Behind every breaker a 20 mm insulating plate lies against a 5 mm steel wall. In front of it hang a fixed plastic hood, 3 mm thick, and a sliding blind, 4 mm thick. Four posts per breaker hold all of this; with four breakers that is 1920 a year.

Measure from the insulating plate's front face, forwards:
- The hood's rear face lies at 85 mm, and the blind moves directly in front of the hood.
- Hood and blind go on by keyholes, with 14 mm eyes and slots of 8.2 and 8.4 mm.
- The insulating plate has 7 mm holes; the wall behind has M6 threads.

Withdrawing a breaker pulls the plate forward with up to 2 kN, shared by the four posts. Fitters work from the front, with little room for tools. Dry indoor air.

One turned part can clamp the plate, space the hood and guide the blind. At 1920 a year, free-cutting steel on a bar lathe suits it, with zinc against rust.

The M6 stud is 27 mm long: 20 through the plate, 5 in the wall and 2 beyond. The thread starts 12 mm down. Each post takes 500 N, which is 25 MPa on the thread's 20 mm².

The 13 mm body is 85 mm long and presses on the plate round its 7 mm hole. Its front shoulder seats the hood. Then comes an 8 mm neck, 8 mm long: 3 for the hood, 4 for the blind and 1 of play, so that the blind slides freely. The 13 mm head passes the 14 mm eyes but not the slots.

Two flats, 11 mm apart and 16 mm long, let a thin open spanner tighten the post from the side.

The model, in CadQuery:

```python
"""Shutter post. Clamps the stab insulator to the cell wall; screen and blind hang on its neck"""

import cadquery as cq

M6 = 6
CELL_WALL_Y = 720
SCREEN_Y = 612
SCREEN_T = 3
BLIND_T = 4
INSULATOR_T = 20
STANDOFF_D = 13
STANDOFF_NECK = 8
STANDOFF_HEAD = 3
STANDOFF_STUD = 27
STANDOFF_FLATS = (40, 56, 11)
STANDOFF_L, STANDOFF_NECK_L = CELL_WALL_Y - INSULATOR_T - SCREEN_Y - SCREEN_T, SCREEN_T + BLIND_T + 1


def shank(d, length):
    return [(0.4 * d, -length), (d / 2, 0.1 * d - length), (d / 2, 0)]


r, neck, head, (low, high, spanner) = STANDOFF_D / 2, STANDOFF_NECK / 2, STANDOFF_L + STANDOFF_NECK_L, STANDOFF_FLATS
post = (
    cq.Workplane("XZ")
    .polyline([
        (0, -STANDOFF_STUD),
        *shank(M6, STANDOFF_STUD),
        (r, 0),
        (r, STANDOFF_L),
        (neck, STANDOFF_L),
        (neck, head),
        (r, head),
        (r, head + STANDOFF_HEAD - 1),
        (r - 1, head + STANDOFF_HEAD),
        (0, head + STANDOFF_HEAD),
    ])
    .close()
    .revolve(360, (0, 0), (0, 1))
)
flats = (
    cq.Workplane("XY", origin=(0, 0, low))
    .rarray(1, spanner + 4, 1, 2)
    .rect(STANDOFF_D, 4)
    .extrude(high - low)
)

result = post.cut(flats)
```
